- Closes one end of a gripper's channel-shaped beam and holds the lead screw that moves both jaws.
- Datum: the screw's axis on the beam's end face; x toward the jaws, y up.
- The beam's section spans x = -33 to 22 and y = ±61 mm. Its back wall is 14 mm thick, its top and bottom walls 8 mm.
- Threads M4 in the beam at (-26, ±33) and (±12, ±57); 6 mm pins at (-26, ±46) stand out 8 mm.
- Bearing: 10 × 30 × 14 mm. A spacer on the screw, 16 mm across, sets it 6 mm from the beam.
- A cover clamps the outer ring from outside, with four M4 screws at (±15, ±15).
- Thrust up to 4.4 kN either way, when one jaw is blocked. The screw must turn freely in line with its far bush.
- Six a year.

The thrust has to get from the bearing into the beam's walls, and the bore has to sit true to the two pins. A block milled from 6061-T6 flat bar does both. It has the beam's own outline, 55 × 122 mm.

The thickness follows from the screw: 6 mm of spacer and 14 mm of bearing make 20 mm, less 0.2 mm by which the bearing stands out: 19.8 mm. The bearing's seat is bored from outside, 30.02 mm wide and 13.8 ± 0.05 mm deep, so the bearing slides in by hand.

Those 0.2 mm let the cover surely clamp the outer ring. Bearing rings come up to 0.12 mm narrower than their 14 mm; in a seat 14 mm deep the cover could land on the block instead, and the screw could shift by that much. Here the ring always stands 0.03 to 0.25 mm proud, so that the cover grips it and stays clear of the block.

Behind it stays a 6 mm shoulder with a 24 mm hole, which passes the spacer. Inward thrust presses on that ring: 4,400 / 254 mm² = 17 MPa. Outward thrust goes into the cover's four threads.

Six M4 screws hold the block, with 4.4 / 6 = 0.73 kN each on average at the peak. Two 6 mm holes in the back take the beam's pins and keep the bearing in line with the bush.

CAD program (OpenSCAD, mm):

```openscad
// Bearing end.

$fn = 96;
eps = 0.01;

CLEAR_4 = 4.5;
SLIP = 0.04;
DOWEL = [6, 16];  // ISO 2338: diameter and length; half of it is pressed in

ADAPTER_H = 40;
BEAM_H = 122;
BEAM_DEEP = 55;
BEAM_WALL = 8;
BEAM_WEB = 14;
LEAD_X = 73;
BEARING_3200 = [10, 30, 14];
BEARING_SPACER = [10, 16, 6];
RING_PROUD = 0.2;  // of the bearing's outer ring, which comes up to 0.12 narrow: the cover clamps the ring, not the block
BEARING_END_T = BEARING_SPACER[2] + BEARING_3200[2] - RING_PROUD;
COVER_BORE = 24;
COVER_BOLTS = grid(both(15), both(15));

END_X = ADAPTER_H - LEAD_X;
END_BOLTS = concat(
    grid([END_X + BEAM_WEB / 2], both(33)),
    grid(both(12), both((BEAM_H - BEAM_WALL) / 2))
);
END_PINS = grid([END_X + BEAM_WEB / 2], both(46));
END_THREAD = 14;

function grid(xs, ys) = [for (x = xs, y = ys) [x, y]];
function both(value) = [-value, value];

// Flat-ended holes that go down from z = 0.
module holes(points, d, depth) {
    for (p = points)
        translate([p[0], p[1], -depth])
            cylinder(d = d, h = depth + eps);
}

module bore(d, depth) {
    holes([[0, 0]], d, depth);
}

// What both ends of the beam have; they lie on it with z = 0, about the lead screw.
module end_block(t) {
    difference() {
        translate([END_X, -BEAM_H / 2, 0])
            cube([BEAM_DEEP, BEAM_H, t]);
        translate([0, 0, t])
            holes(END_BOLTS, CLEAR_4, t + eps);
        mirror([0, 0, 1])
            holes(END_PINS, DOWEL[0], DOWEL[1] / 2 + 1);
    }
}

difference() {
    end_block(BEARING_END_T);
    translate([0, 0, BEARING_END_T]) {
        bore(COVER_BORE, BEARING_END_T + eps);
        bore(BEARING_3200[1] + SLIP / 2, BEARING_3200[2] - RING_PROUD);  // depth within 0.05 either way
        holes(COVER_BOLTS, 4, END_THREAD);
    }
}
```
